Please design the pin on which the front wheel yoke of a 400 kg battery vehicle turns. Heights are from the underside of the yoke's top plate, which is 8 mm thick and has a 34.2 mm hole for the pin.

Two 6205 bearings (25 mm bore, inner ring 33.6 mm outside) have their lower faces at 84 and 152. Loose sleeves fill the space between them and from the upper one to 220. There a 12 mm steering lever sits, with a 25.2 mm hole that has two flats 20.2 mm apart. An M10 bolt with a large washer clamps lever, sleeves and bearings from above. From 72 up to the lower bearing, the deck and bearing housing leave 50 mm of diameter.

The pin carries up to 1.1 kN of weight when running and about 2.7 kN in an emergency stop. The tyres can push sideways with 800 N, 276 mm below the lower bearing's middle. The lever brings 50 N m. 300 a year.

The side push bends the pin with 800 N x 0.276 m = 220 N m at the lower bearing, where the bore allows only 25 mm. That is 144 MPa, so the pin is turned from S355, with a yield point of at least 335 MPa at this thickness, which can also be welded to the yoke.

The foot is 34 mm across for the plate's hole, and a 40 mm shoulder rests on the plate and squares the pin before welding. The body stays 40 mm up to 76 mm. It then steps to 32 mm for the last 8 mm, so that it touches only the bearing's inner ring.

From 84 mm up, one 25 mm diameter takes both bearings, the sleeves and the lever. Two flats 20 mm apart carry the lever's torque. They begin 0.3 mm below the lever, so it sits on the sleeve and not on their ends. The pin stops 0.4 mm below the lever's top, so the M10 bolt, in a thread 24 mm deep, clamps the whole stack.

The part in FreeCAD (millimetres):

```python
"""Kingpin."""

import math

import FreeCAD as App
import Part
from FreeCAD import Vector

DECK_Z, DECK_T = 256, 10
TOP = DECK_Z + DECK_T
YOKE_Z = (76, 184)
YOKE_TOP = 8
KING_BEARING_Z, SLEEVE_L = TOP + 2, 53
LEVER_Z = KING_BEARING_Z + 2 * (15 + SLEEVE_L)
LEVER_T = 12
LEVER_FLATS = 20
Z = Vector(0, 0, 1)
SIDES = (-1, 1)
THREAD_PITCH = {3: 0.5, 4: 0.7, 5: 0.8, 6: 1, 8: 1.25, 10: 1.5, 12: 1.75}


def tan(degrees):
    return math.tan(math.radians(degrees))


def turned(points):
    """A round piece, through (diameter, z) or (diameter, z, chamfer)."""
    flat = [Vector(p[0] / 2, 0, p[1]) for p in points]
    rim = []
    for k, (point, here) in enumerate(zip(points, flat)):
        if len(point) > 2:
            for step in (-1, 1):
                along = flat[(k + step) % len(flat)] - here
                rim.append(here + along * (point[2] / along.Length))
        else:
            rim.append(here)
    return Part.Face(Part.makePolygon(rim + rim[:1])).revolve(Vector(0, 0, 0), Z, 360)


def tap_drill_depth(size, depth):
    return depth + 3 * THREAD_PITCH[size]


def blind_threads(size, depth, place):
    """A tapped blind hole that goes down -z of its place, with its drill's point."""
    core, drilled = size - THREAD_PITCH[size], tap_drill_depth(size, depth)
    hole = turned([(0, 0), (size, 0), (size, -depth), (core, -depth), (core, -drilled), (0, -drilled - core / 2 / tan(59))])
    return hole.translated(place)


def flats(across, zs):
    """Two flats, square to y."""
    cuts = []
    for s in SIDES:
        low, high = sorted((s * across / 2, s * 20))
        cuts.append(Part.makeBox(40, high - low, zs[1] - zs[0], Vector(-20, low, zs[0])))
    return cuts


foot = YOKE_Z[1]
seat, top = KING_BEARING_Z - foot, LEVER_Z + LEVER_T - 0.4 - foot
part = turned([(0, 0), (34, 0, 0.5), (34, YOKE_TOP), (40, YOKE_TOP), (40, seat - 8, 1), (32, seat - 8), (32, seat), (25, seat), (25, top, 0.5), (0, top)])   # 6205 seats
part = part.cut(blind_threads(10, 24, Vector(0, 0, top)))
for flat in flats(LEVER_FLATS, (LEVER_Z - 0.3 - foot, top)):
    part = part.cut(flat)

result = part
Part.show(result)
```
